On each side of a quadcopter, the front and rear arms spread out from the centre at 90 degrees to each other. Please design the tie that joins them.

It fits against the arms' undersides. Each arm offers two M3 threads, fixed in place. From the machine's centre, x sideways and y fore and aft, they are at (108.2, ±91.2) and (113.8, ±96.9) mm. The arms are already located at their roots, so this part must not fight their position.

When somebody lifts the machine by one motor, about 38 N pulls along the tie. If the push comes the other way, the arms can take it themselves. Weight matters, and the machine flies in the damp. We build 2,000 of these a year.

A part that only has to pull can be thin. I use 1.5 mm phenolic laminate, drilled and routed with its fibres along the length.

The waist is 8.5 mm wide, so 38 N gives 38 / (8.5 × 1.5) = 3 MPa. The screws sit 4.8 mm off its centreline, which adds 38 × 4.8 / 18 = 10 MPa of bending. In compression the strip simply bows, which the brief allows.

From the waist it widens to 17 mm at each end, where the two screws sit. The inner edge is straight and the outer edge does the widening, with a 100 mm radius where it leaves the waist. The inner end corners are cut off at 45 degrees. A 17 by 3 mm slot lies in each flare, and the section there is still wider than the waist.

The threads are fixed and the arms already located, so the holes are 3.4 mm: the screws find their threads without pulling an arm aside.

CAD program (build123d, mm):

```python
"""Brace. Ties the two arms of one side. Its origin is the middle of its straight inner edge."""

import math
from build123d import *

M3_FREE_HOLE = 3.4  # wide enough to meet the arms' threads, which are fixed
ARM_ANGLE = 45
BLEND_R = 100
LUG_U = 145
LUG_HOLE_PITCH, LUG_HOLE_V = 8, 12
SHEET_T = 1.5
BRACE_X, BRACE_W, BRACE_END_W = 102, 8.5, 17  # BRACE_X is its straight inner edge
BRACE_WAIST_Y, BRACE_FLARE_Y, BRACE_R = 34, 92, 3
BRACE_END_Y, BRACE_END_CUT = 102, 10  # its end under the arm
BRACE_SLOT_X, BRACE_SLOT_Y, BRACE_SLOT_L, BRACE_SLOT_W = 10.5, 76, 17, 3
QUARTERS = [(1, -1), (1, 1), (-1, 1), (-1, -1)]  # front right, rear right, rear left, front left


def on_arms(u, v):
    """Where a point of the arm lies in the frame, for each of the four arms."""
    point = Vector(u, -v).rotate(Axis.Z, ARM_ANGLE)
    return [(sx * point.X, sy * point.Y) for sx, sy in QUARTERS]


LUG_HOLE_US = (LUG_U - LUG_HOLE_PITCH / 2, LUG_U + LUG_HOLE_PITCH / 2)
BRACE_HOLES = [point for u in LUG_HOLE_US for point in on_arms(u, LUG_HOLE_V)]


def corners_at(sketch, *points):
    """The corners of a sketch that lie nearest to these points."""
    return [sketch.sketch_local.vertices().sort_by_distance((x, y, 0))[0] for x, y in points]


def both_sides(x, y):
    return (x, y), (x, -y)


edge = [(BRACE_W, BRACE_WAIST_Y), (BRACE_END_W, BRACE_FLARE_Y), (BRACE_END_W, BRACE_END_Y), (BRACE_END_CUT, BRACE_END_Y), (0, BRACE_END_Y - BRACE_END_CUT)]
flare = math.degrees(math.atan2(BRACE_FLARE_Y - BRACE_WAIST_Y, BRACE_END_W - BRACE_W))
with BuildPart() as brace:
    with BuildSketch() as outline:
        Polygon(*edge, *[(x, -y) for x, y in reversed(edge)], align=None)
        for corner, radius in zip(edge, (BLEND_R, BRACE_R, BRACE_R, BRACE_R, BRACE_R)):
            fillet(corners_at(outline, *both_sides(*corner)), radius)
        for end in (1, -1):
            with Locations((BRACE_SLOT_X, end * BRACE_SLOT_Y)):
                SlotOverall(BRACE_SLOT_L, BRACE_SLOT_W, rotation=end * flare, mode=Mode.SUBTRACT)
    extrude(amount=SHEET_T)
    with Locations(*[(x - BRACE_X, y) for x, y in BRACE_HOLES if x > 0]):
        Hole(M3_FREE_HOLE / 2)

result = brace.part
```
